Under the base of a robot arm is a Ø170 opening, through which fitters plug the first motor and reach its encoder. Design the lid for it.

The casting has a recess round the opening, Ø207 and 3.5 mm deep. In the recess floor lie a groove with a 175 × 2 O-ring and six blind M4 threads, evenly spaced on a 192 circle. The base is also set down flat on benches, so neither lid nor screws may stand out of the recess.

The arm is rated IP67: count on a metre of water from outside. The lid is opened only for repair, by someone reaching up through the pedestal. Each arm has one, and we build 1,200 arms a year.

A plain disc does this, since groove and threads are already in the casting. I laser cut it from 5052 sheet, 206 mm across, which leaves 0.5 mm all round in the recess. It stays bare, because the alloy stands damp well.

The thickness is 3 mm. That keeps the lid 0.5 mm inside the base's underside, and it is enough for the heads of countersunk M4 screws: their cone takes 2.45 mm before it meets the 4.5 mm hole. At 2 mm the cone would break through the sheet.

A metre of water is 0.01 MPa, which pushes on the O-ring's circle with about 240 N and stresses the disc to some 10 MPa. The screws lie outside the O-ring and their threads are blind, so their holes need no seals.

The model, in OpenSCAD:

```openscad
// Hatch, drawn upside down: z = 0 lies against the recess floor, and the countersunk face at z = 3 looks down.

$fn = 96;
eps = 0.01;

CLEARANCE = 4.5;               // for M4

HATCH = [206, 3];              // diameter, thickness
HATCH_SCREWS = [192, 6];       // bolt circle, count
HATCH_SINK = 9.4;

// The places of a bolt circle on the face at z.
module around(pattern, z) {
    for (k = [0 : pattern[1] - 1])
        rotate([0, 0, 360 * k / pattern[1]])
            translate([pattern[0] / 2, 0, z])
                children();
}

module hatch_outline() {
    circle(d = HATCH[0], $fn = 360);
}

// A clearance hole with a 90 degree countersink, going down from z = 0.
module hatch_hole() {
    translate([0, 0, -HATCH[1] - eps])
        cylinder(d = CLEARANCE, h = HATCH[1] + 2 * eps);
    translate([0, 0, -HATCH_SINK / 2])
        cylinder(r1 = 0, r2 = HATCH_SINK / 2 + eps, h = HATCH_SINK / 2 + eps);
}

difference() {
    linear_extrude(HATCH[1])
        hatch_outline();
    around(HATCH_SCREWS, HATCH[1])
        hatch_hole();
}
```
